- Left half of a survey aircraft's fuselage; a mirrored half closes it. 500 a year.
- Holds a 2.15 kg battery, 195 long and centred at y −121; lands on its belly at 9 kg, flies in rain.
- Datum: seam x, wing leading edge y (aft), thrust line z.
- Nose mount, y −245: 82 outside, with a keyed spigot 62 across that goes 14 deep into the nose.
- Wing rib 290 x 29: x 110, z 62. Tubes: 18 at y 80, 12 at y 180.
- Tail rib 182 x 19: x 58, y 680, z 27. Tubes: 8 at y 722, 4 at y 790.
- Fin on the seam, y 670–862. Its tube, 6 across at y 706, reaches down to z 0.
- Decks, 3 thick (y/half width/top): −164…−21/58/−42; −8…64/56/−74; 66…246/68/−57; 286…382/70/2; 508…622/51/16. Two prongs of the first, the battery deck, reach forward to y −200 at x 15–38 on either side.
- Hatches (y/half width/seat): −168…62/60/60; 202…470/56/60; 510…626/40/45. A tongue in front and a sprung clip behind hold each hatch. It lies on a foam rim, 5 wide and 3 high, glued on the seat round the opening.
- Camera window ring: 78 x 3, y 110, z −69.
- Side plates, 3 thick: outer faces at x 79 round the wing tubes, x 18 round the tail's.
- Belly pad: 260 x 22 x 8, centred at x 50, y 90; its underside is the floor, z −93.
- Cruise motor's controller, hung from the battery deck through the belly: 36 wide, 68 long, y −89, z −83 to −55. Its fins need an air channel 42 wide.
- Arming switch: 12 across, in the top of the seam at y 492.

The shell has to hold many plates and tubes in place, yet stay light. Steam-moulded foam does both: one shot gives a 5 mm wall together with rails, slots and hatch ledges.

I part it on the seam and lean the skin in by 1.5 degrees from there. Deck slots open toward the seam, so fitted-out decks slide in before the halves close. Four pegs, 8 mm across and 5 long, locate the other half.

Three foam webs, 12 mm thick, carry the battery deck straight down to the belly, with stops ahead of and behind the pack. Round the wing tubes I leave recesses for plates that spread their load. Under the fin the deck is solid.

Rain that passes a hatch gap lands on the seat. The rim glued round the opening makes a gutter of the seat's outer edge, which empties through the flank; without the rim the seat is flat and the rain runs inside. Drain holes of 5 mm on the seam empty the belly bays.

CAD program (build123d, mm):

```python
"""Left fuselage half."""

import math
from bisect import bisect
from functools import cache
from itertools import accumulate
from build123d import *

THRUST_Z = 93  # thrust line above the floor
FAR = 130  # reach of a cut that runs right out of the fuselage
GAP = 0.2  # glue gap round what is let into foam
NOSE_Y, TAIL_Y, NOSE_D = -245, 862, 82
HULL = [(NOSE_Y, NOSE_D / 2, NOSE_D / 2, 2), (-230, 50, 51, 2.2), (-205, 62, 63, 2.6), (-165, 77, 76, 3.1), (-105, 91, 86, 3.6),
        (-20, 99, 91, 4), (100, 100, 91, 4), (220, 98, 91, 4), (340, 92, 86, 3.9), (460, 83, 77, 3.6), (600, 68, 63, 3.1),
        (740, 51, 47, 2.5), (TAIL_Y, 35, 34, 2)]
HULL_DRAFT = 1.5
WALL = 5  # foam wall
NOSE_BORE, OUTLET_D = 62, 28  # cooling air in and out
DRAINS_Y, DRAIN_D = (-153, 56, 188, 218, 502, 704), 5  # on the seam, at the lowest place of each bay
SHOULDER_X = 110
SHOULDER = [(66, 30, 11), (77, 24, 9), (86, 18, 7), (93, 11, 4.5), (99, 5, 2), (105, 1.5, 0.6), (SHOULDER_X, 0, 0)]
KEELS = [(-140, -61), (204, -66), (488, -48), (690, -27)]  # y and top of the floor webs
KEEL_L, PEG_D, PEG_L, PEG_BELOW = 16, 8, 5, 8  # the pegs locate the halves on each other
TAIL_DECK = [(655, 40), (705, 16)]  # front and underside of each step of the solid deck under the fin
WEBS_Y, WEB_L, WEB_X, STOP_X, STOP_GAP, STOP_H = (-186, -120, -62), 12, 22, 26, (0.5, 2.5), 8
HATCHES = {"Battery": (-168, 62, 60, 60), "Payload": (202, 470, 56, 60), "Antenna": (510, 626, 40, 45)}
HATCH_R = 22
LEDGE = 10
REAR_LEDGE = 20
LEDGE_T = 8
RIM_T = 3
SCUPPERS_Y, SCUPPER = {"Battery": -60, "Payload": 460, "Antenna": 616}, (6, 4)
TONGUE_W = 30
TONGUE_OUT = 9
TONGUE_T = 1.5
CLIP_L = 13.5
CLIP_DEPTH = 22
CLIP_BARB = 3.5
CLIP_BARB_Z = (-15, -8)
KEEPER_SET = 1.6
KEEPER = (34, 10, 1.5)
KEEPER_Z = -6.5
CLIP_WAY = 16
SWITCH_Y, SWITCH_D, SWITCH_Z = 492, 12, (52, 74)  # arming switch, sunk in the top
DECKS = {"battery": (-164, -21, 58, -42), "power": (-8, 64, 56, -74), "camera": (66, 246, 68, -57),
         "avionics": (286, 382, 70, 2), "antenna": (508, 622, 51, 16)}
PLATE_T = 3
RAIL_GRIP = 7
RAIL_T = 4
SIDE_PLATE_X, TAIL_PLATE_X, LAND = 79, 18, 5  # outer faces of the side plates, and the foam rim round them
PAD_X = 50
PAD_Y = 90
PAD_W = 22
PAD_T = 8
PAD_L = 260
WING_Z = 62
CHORD = 290
THICK = 29
EDGE_T = 3  # trailing edges are as thin as foam fills
RIB_H = 6
TAIL_Z, STUB_X, TAIL_CHORD, TAIL_THICK = 27, 58, 182, 19
TAIL_ROOT_X = STUB_X + RIB_H
TAIL_X = (TAIL_ROOT_X + RIB_H, 281)
TAIL = [(TAIL_X[0], TAIL_Y - TAIL_CHORD, TAIL_CHORD, TAIL_THICK), (TAIL_X[1], TAIL_Y - 170, 170, 14)]
FIN_TOP = 172
FIN = [(24, TAIL_Y - 192, 192, 20), (FIN_TOP, TAIL_Y - 167, 167, 15)]  # its x is the height
FIN_FOOT = [(49, 660), (29, 870)]  # the sloping foot, let into the fuselage: height, y
MAIN_Y = 80
REAR_Y = 180
LATCH_Y = 48
MAIN_D, REAR_D = 16, 10  # joiner spars; sleeves are one tube size up, the outer panels' spars one down
TUBE_WALL = 1
SPARS = [(MAIN_Y, MAIN_D), (REAR_Y, REAR_D)]
DUCT_H = 12
CONNECTOR_BAY = (93, 166)
TAIL_SPAR_Y = 722
TAIL_SPAR_D = 6
TAIL_LATCH_Y = 742
TAIL_PIN_Y = 790
TAIL_PIN_D = 4
FIN_SPAR_Y = 706
FIN_SPAR_Z = (0, 140)
LATCH_W = 10
LATCH_NOSE = 5
ELEVATOR_Y = 812
RUDDER_Y = 812
LEAD_Y = -48
CRUISE_ESC = (36, 68, 28)
CRUISE_ESC_Y = -89
ESC_SPACER, FIN_H, CHANNEL_W, CHANNEL_Y = (8, 10), 6, 42, (-175, -50, 6)  # the channel's mouth, the start of its ramp, and its end
CRUISE_ESC_Z = DECKS["battery"][3] - PLATE_T - ESC_SPACER[1]
CHANNEL_Z = CRUISE_ESC_Z - CRUISE_ESC[2] + FIN_H
NOSE_SPIGOT = 14
NOSE_KEY = (4, 2.5)
BATTERY = (76, 195, 66)
BATTERY_Y = -121
CUSHION = (22, 176, 4)
CAMERA_Y = 110
WELL_D = 72
HOLDER_D = 78
HOLDER_Z = (-69, -66)
SERVO_PLUG = (12, 6, 8)
BATTERY_ENDS, BATTERY_Z = (BATTERY_Y - BATTERY[1] / 2, BATTERY_Y + BATTERY[1] / 2), DECKS["battery"][3] + CUSHION[2]


def slab(x, y, z, mode=Mode.ADD):
    """A block between two limits on each axis."""
    with Locations([(sum(x) / 2, sum(y) / 2, sum(z) / 2)]):
        return Box(abs(x[1] - x[0]), abs(y[1] - y[0]), abs(z[1] - z[0]), mode=mode)


def about(middle, size):
    return middle - size / 2, middle + size / 2


def rod_along_x(x, y, z, d, mode=Mode.ADD):
    with Locations([(sum(x) / 2, y, z)]):
        return Cylinder(d / 2, x[1] - x[0], rotation=(0, 90, 0), mode=mode)


def post(x, y, z, d, mode=Mode.ADD):
    with Locations([(x, y, sum(z) / 2)]):
        return Cylinder(d / 2, z[1] - z[0], mode=mode)


def hull_row(y):
    """Half width, half height and fullness at y, on curves through the rows that never overshoot them."""
    rates = [[(v - u) / (b[0] - a[0]) for u, v in zip(a, b)] for a, b in zip(HULL, HULL[1:])]
    slopes = [rates[0], *([2 * p * q / (p + q) if p * q > 0 else 0 for p, q in zip(a, b)] for a, b in zip(rates, rates[1:])), rates[-1]]
    k = min(max(bisect([row[0] for row in HULL], y) - 1, 0), len(HULL) - 2)
    step = HULL[k + 1][0] - HULL[k][0]
    t = (y - HULL[k][0]) / step
    return [(1 + 2 * t) * (1 - t) ** 2 * a + t * (1 - t) ** 2 * step * p + t * t * (3 - 2 * t) * b + t * t * (t - 1) * step * q
            for a, b, p, q in zip(HULL[k], HULL[k + 1], slopes[k], slopes[k + 1])][1:]


def hull_section(y, wall, seam):
    """A rounded square of two splines that meet at x = seam and lean in from there by the draft."""
    (w, h, n), (w1, h1, _) = hull_row(y), hull_row(y + 1)
    w, h = w - wall * math.hypot(1, w1 - w), h - wall * math.hypot(1, h1 - h)
    edges = []
    for reach in (w - seam, -w - seam):
        lean, turns = math.tan(math.radians(HULL_DRAFT)) * abs(reach), [k * math.pi / 400 for k in range(401)]
        rise = [math.sin(t) ** (2 / n) if 0 < k < 400 else 0 for k, t in enumerate(turns)]
        fine = [Vector(seam + reach * r, y, (h - lean * r) * math.copysign(abs(math.cos(t)) ** (2 / n), math.cos(t))) for t, r in zip(turns, rise)]
        run = [0, *accumulate((b - a).length for a, b in zip(fine, fine[1:]))]
        spots = [(bisect(run, s := run[-1] * k / 12) - 1, s) for k in range(1, 12)]
        points = [fine[0], *(fine[i] + (fine[i + 1] - fine[i]) * ((s - run[i]) / (run[i + 1] - run[i])) for i, s in spots), fine[-1]]
        ways = [Vector(way * reach, 0, -lean).normalized() * (run[-1] / 12) for way in (1, -1)]
        edges.append(Edge.make_spline(points, ways, parameters=list(range(13)), scale=False))
    return Wire(edges)


@cache
def hull(wall=0, seam=0):
    """The fuselage's skin, or the room a wall inside it. Sections lie closer together at the nose."""
    front, rear = NOSE_Y + (NOSE_SPIGOT if wall else 0), TAIL_Y - wall
    return Solid.make_loft([hull_section(front + (rear - front) * (0.2 * k / 24 + 0.8 * (k / 24) ** 2), wall, seam) for k in range(25)])


def ordinate(y, edge, chord, thick):
    """Half thickness of the symmetric NACA four-digit aerofoil at y."""
    s = max((y - edge) / chord, 0)
    return 5 * (thick - 0.3 * EDGE_T) * (0.2969 * math.sqrt(s) - 0.126 * s - 0.3516 * s ** 2 + 0.2843 * s ** 3 - 0.1036 * s ** 4) + s * EDGE_T / 2


def aerofoil(plane, edge, chord, thick):
    """The section on a plane whose x runs aft."""
    ys = [(edge + chord * (1 - math.cos(math.pi * k / 24)), math.copysign(1, k)) for k in range(-12, 13)]
    points = [plane.from_local_coords((y, way * ordinate(y, edge, chord, thick))) for y, way in ys]
    return Face(Wire([Edge.make_spline(points, parameters=list(range(25))), Edge.make_line(points[-1], points[0])]))


def panel_skin(stations, grow=0):
    with BuildPart() as skin:
        loft([aerofoil(Plane.YZ.offset(x), edge - grow, chord + 2 * grow, thick + 2 * grow) for x, edge, chord, thick in stations], ruled=True)
    return skin.part


def hatch_outline(name, z, inset=0, rear_inset=None, lean=0):
    front, rear, half, _ = HATCHES[name]
    front, rear = front + inset + lean, rear - (inset if rear_inset is None else rear_inset)
    with BuildSketch(Plane.XY.offset(z)) as outline:
        with Locations((0, (front + rear) / 2)):
            RectangleRounded(2 * (half - inset), rear - front, HATCH_R - inset)
    return outline.sketch


def clip_origin(name):
    """y and z of the top of a hatch's rear edge."""
    rear = HATCHES[name][1]
    return rear, round(hull_row(rear)[1])


def well_floor(name):
    """The clip stands in a blind well, which is part of the gutter."""
    return min(HATCHES[name][3], clip_origin(name)[1] - CLIP_DEPTH - 1)


def clip_well(name):
    """Its rear wall follows the barb."""
    rear, top = clip_origin(name)
    front, floor, barb = rear - CLIP_L - 1, well_floor(name), rear + CLIP_BARB + KEEPER_SET
    with BuildSketch(Plane.YZ) as profile:
        Polygon((front, floor), (rear + 1, floor), (rear + 1, top + CLIP_BARB_Z[0]), (barb, top + CLIP_BARB_Z[1]), (barb, FAR), (front, FAR), align=None)
    return profile.sketch


def cooling_channel(wall=0):
    """Side view of the channel under the cruise controller, or of its roof."""
    mouth, ramp, end = CHANNEL_Y
    with BuildSketch(Plane.YZ.offset(-1)) as profile:
        Polygon((mouth, -FAR), (end, -FAR), (end, wall - THRUST_Z), (ramp, CHANNEL_Z + wall), (mouth, CHANNEL_Z + wall), align=None)
    return profile.sketch


FRONT_PLATE = [(about(MAIN_Y, 26), (-40, WING_Z + 13)), ((-50, MAIN_Y), (20, 46)), ((40, MAIN_Y), (-40, 20))]
REAR_PLATE = [(about(REAR_Y, 20), (16, WING_Z + 10)), ((REAR_Y, 286), (16, 46))]
TAIL_PLATE = [((TAIL_SPAR_Y - 9, 776), (TAIL_Z - 10, TAIL_Z + 8)), ((770, TAIL_PIN_Y + 7), (TAIL_Z - 10, TAIL_Z + 6))]


def blocks(limits, plane=Plane.XY, grow=0):
    with BuildSketch(plane) as outline:
        for a, b in limits:
            with Locations((sum(a) / 2, sum(b) / 2)):
                RectangleRounded(a[1] - a[0] + 2 * grow, b[1] - b[0] + 2 * grow, 3 + grow)
    return outline.sketch


@cache
def fuselage_outside():
    """The left half as one solid, with its wing fillet and tailplane stub."""
    with BuildPart() as half:
        add(hull(0, -1))
        loft([aerofoil(Plane((x, 0, WING_Z), (0, 1, 0), (1, 0, 0)), -grow, CHORD + 2 * grow, THICK + thicker) for x, grow, thicker in SHOULDER])
        edge, stub = TAIL[0][1], [(8, 3, 2), (STUB_X, 0, 0)]
        loft([aerofoil(Plane((x, 0, TAIL_Z), (0, 1, 0), (1, 0, 0)), edge - grow, TAIL_CHORD + grow, TAIL_THICK + thicker) for x, grow, thicker in stub], ruled=True)
        slab((0, FAR), (NOSE_Y - 1, TAIL_Y + 1), (-FAR, FAR), Mode.INTERSECT)
        # Seat of the belly pad, and room for the latches' barbs
        slab((PAD_X - PAD_W / 2, FAR), about(PAD_Y, PAD_L + 2 * GAP), (-FAR, PAD_T - THRUST_Z), Mode.SUBTRACT)
        for x, y, z in ((SHOULDER_X, LATCH_Y, WING_Z), (STUB_X, TAIL_LATCH_Y, TAIL_Z)):
            slab((x - LATCH_NOSE - 2, FAR), about(y, LATCH_W + 2), (z - 6, z + 3), Mode.SUBTRACT)
    return half.part


@cache
def fuselage_room():
    """The bays of the left half: the inner hull, less the hatch frames, webs, stops, pad seat, rails and lands."""
    with BuildPart() as room:
        add(hull(WALL, -1))
        slab((0, FAR), (NOSE_Y, TAIL_Y), (-FAR, FAR), Mode.INTERSECT)
        for name, (front, rear, _, seat) in HATCHES.items():
            slab((-1, FAR), (front - 16, rear + WALL), (seat - LEDGE_T, FAR), Mode.SUBTRACT)
            slab((-1, FAR), (rear - REAR_LEDGE, rear + WALL), (well_floor(name) - WALL, FAR), Mode.SUBTRACT)
            slab((-1, FAR), (rear, rear + KEEPER[1] + KEEPER_SET + WALL), (clip_origin(name)[1] + CLIP_BARB_Z[0], FAR), Mode.SUBTRACT)
        slab((-1, FAR), (HATCHES["Payload"][1], HATCHES["Antenna"][0]), (SWITCH_Z[0], FAR), Mode.SUBTRACT)
        for front, underside in TAIL_DECK:
            slab((-1, FAR), (front, TAIL_Y), (underside, FAR), Mode.SUBTRACT)
        slab((-1, FAR), about(FIN_SPAR_Y, 14), (FIN_SPAR_Z[0] - 4, FAR), Mode.SUBTRACT)
        for y, top in KEELS:
            slab((-1, FAR), about(y, KEEL_L), (-FAR, top), Mode.SUBTRACT)
        tray = DECKS["battery"][3] - PLATE_T
        for y in WEBS_Y:
            slab((WEB_X, FAR), about(y, WEB_L), (-FAR, tray), Mode.SUBTRACT)
        slab((STOP_X, FAR), (NOSE_Y, BATTERY_ENDS[0] - STOP_GAP[0]), (-FAR, FAR), Mode.SUBTRACT)
        slab((WEB_X, FAR), about(BATTERY_ENDS[1] + STOP_GAP[1] + WEB_L / 2, WEB_L), (-FAR, BATTERY_Z + STOP_H), Mode.SUBTRACT)
        extrude(cooling_channel(WALL), FAR, mode=Mode.SUBTRACT)
        slab((-1, FAR), about(CAMERA_Y, HOLDER_D + 2 * WALL), (-FAR, HOLDER_Z[1] + PLATE_T), Mode.SUBTRACT)
        slab((PAD_X - PAD_W / 2 - WALL, FAR), about(PAD_Y, PAD_L + 2 * WALL), (-FAR, PAD_T + WALL - THRUST_Z), Mode.SUBTRACT)
        for front, rear, half, top in DECKS.values():
            slab((half - RAIL_GRIP, FAR), (front + 8, rear - 8), (top - PLATE_T - RAIL_T, top + RAIL_T), Mode.SUBTRACT)
        extrude(blocks(FRONT_PLATE + REAR_PLATE, Plane.YZ.offset(SIDE_PLATE_X - 2), LAND), FAR, mode=Mode.SUBTRACT)
    return room.part


@cache
def fuselage_openings():
    """Recesses, slots and windows of the left half. All of them draw toward the centre seam."""
    with BuildPart() as cut:
        for name, (front, rear, half, seat) in HATCHES.items():
            extrude(hatch_outline(name, seat), FAR - seat)
            extrude(hatch_outline(name, seat, LEDGE, REAR_LEDGE), -LEDGE_T - WALL - 1)
            slab(about(0, TONGUE_W + 2), (front - TONGUE_OUT - GAP / 2, front + 2), (seat, seat + RIM_T + TONGUE_T + 0.1))
            keeper, floor, scupper = clip_origin(name)[1] + KEEPER_Z, well_floor(name), about(SCUPPERS_Y[name], SCUPPER[0])
            extrude(clip_well(name), CLIP_WAY / 2)
            slab(about(0, KEEPER[0] + GAP), (rear - 1, rear + KEEPER[1] + KEEPER_SET), (keeper, keeper + KEEPER[2]))
            slab(about(0, CLIP_WAY), (rear, rear + KEEPER[1]), (keeper, FAR))  # room for the finger that presses the clip
            slab((0, half - LEDGE), scupper, (floor, seat + 1))
            slab((0, FAR), scupper, (floor, floor + SCUPPER[1]))
        post(0, SWITCH_Y, (SWITCH_Z[0] - 1, FAR), SWITCH_D)
        for front, rear, half, top in DECKS.values():
            slab((0, half + GAP), (front, rear), (top - PLATE_T, top))
        extrude(blocks(FRONT_PLATE + REAR_PLATE, Plane.YZ, GAP), SIDE_PLATE_X)
        extrude(blocks(TAIL_PLATE + [((730, 790), (0, TAIL_Z))], Plane.YZ, GAP), TAIL_PLATE_X)
        # Sleeves, wing connectors and tail connector
        for y, d in SPARS:
            rod_along_x((SIDE_PLATE_X - 1, FAR), y, WING_Z, d + 2 * TUBE_WALL)
        slab((SIDE_PLATE_X - 20, FAR), CONNECTOR_BAY, about(WING_Z, DUCT_H))
        rod_along_x((0, FAR), TAIL_SPAR_Y, TAIL_Z, TAIL_SPAR_D + 2 * TUBE_WALL)
        rod_along_x((0, FAR), TAIL_PIN_Y, TAIL_Z, TAIL_PIN_D)
        slab((0, FAR), about(ELEVATOR_Y + LEAD_Y, SERVO_PLUG[0] + 1), about(TAIL_Z, SERVO_PLUG[1] + 1))
        # Socket of the fin, with its spar and servo lead
        add(FIN_PLACE * fin_outside(GAP / 2, TAIL_Z + 40))
        post(0, FIN_SPAR_Y, (FIN_SPAR_Z[0], TAIL_Z + 30), TAIL_SPAR_D)
        slab((0, 5), about(RUDDER_Y + LEAD_Y, 10), (TAIL_Z, TAIL_Z + 16))
        # Air inlet and outlet, and the camera's window; the radar looks through the foam
        for y, d in ((NOSE_Y, NOSE_BORE), (TAIL_Y, OUTLET_D)):
            with Locations((0, y, 0)):
                Cylinder(d / 2, 4 * NOSE_SPIGOT, rotation=(90, 0, 0))
        slab(about(0, NOSE_KEY[0] + GAP), about(NOSE_Y, 4 * NOSE_SPIGOT), (0, NOSE_BORE / 2 + NOSE_KEY[1] + GAP))
        post(0, CAMERA_Y, (-FAR, HOLDER_Z[1] + WALL), WELL_D)
        extrude(blocks([(about(0, WELL_D - 2 * WALL), about(CAMERA_Y, WELL_D - 2 * WALL))], Plane.XY.offset(HOLDER_Z[0]), WALL), -FAR)
        post(0, CAMERA_Y, HOLDER_Z, HOLDER_D + 2 * GAP)
        # The cruise controller's channel and window, and the drains
        extrude(cooling_channel(), CHANNEL_W / 2 + 1)
        slab(about(0, CRUISE_ESC[0] + 2 * GAP), about(CRUISE_ESC_Y, CRUISE_ESC[1] + 2 * GAP), (CHANNEL_Z - 1, CRUISE_ESC_Z))
        for y in DRAINS_Y:
            post(0, y, (-FAR, 2 * WALL - hull_row(y)[1]), DRAIN_D)
        slab((0, FAR), (NOSE_Y - FAR, TAIL_Y + FAR), (-FAR, FAR), Mode.INTERSECT)
    return cut.part


def seam_pegs(grow=0):
    """The left half's pegs; grown, the right half's sockets."""
    with BuildPart() as pegs:
        for y, top in KEELS:
            rod_along_x((-PEG_L - grow, 0), y, top - PEG_BELOW, PEG_D + grow)
    return pegs.part


@cache
def fuselage_half():
    # Slots, seats and pockets in foam are drawn without their 2 degrees of draft
    with BuildPart() as half:
        add(fuselage_outside())
        add(fuselage_room(), mode=Mode.SUBTRACT)
        add(fuselage_openings(), mode=Mode.SUBTRACT)
    return half.part


FIN_PLACE = Plane((0, 0, 0), (0, 0, 1), (-1, 0, 0)).location  # stands the fin up on the seam, with its x upward


def fin_outside(grow=0, top=FIN_TOP):
    with BuildPart() as fin:
        add(panel_skin(FIN, grow))
        with BuildSketch():
            Polygon(FIN_FOOT[0], (top, FIN_FOOT[0][1]), (top, FIN_FOOT[1][1]), FIN_FOOT[1], align=None)
        extrude(amount=THICK, both=True, mode=Mode.INTERSECT)
    return fin.part


with BuildPart() as half:
    add(fuselage_half())
    add(seam_pegs())

result = half.part
```
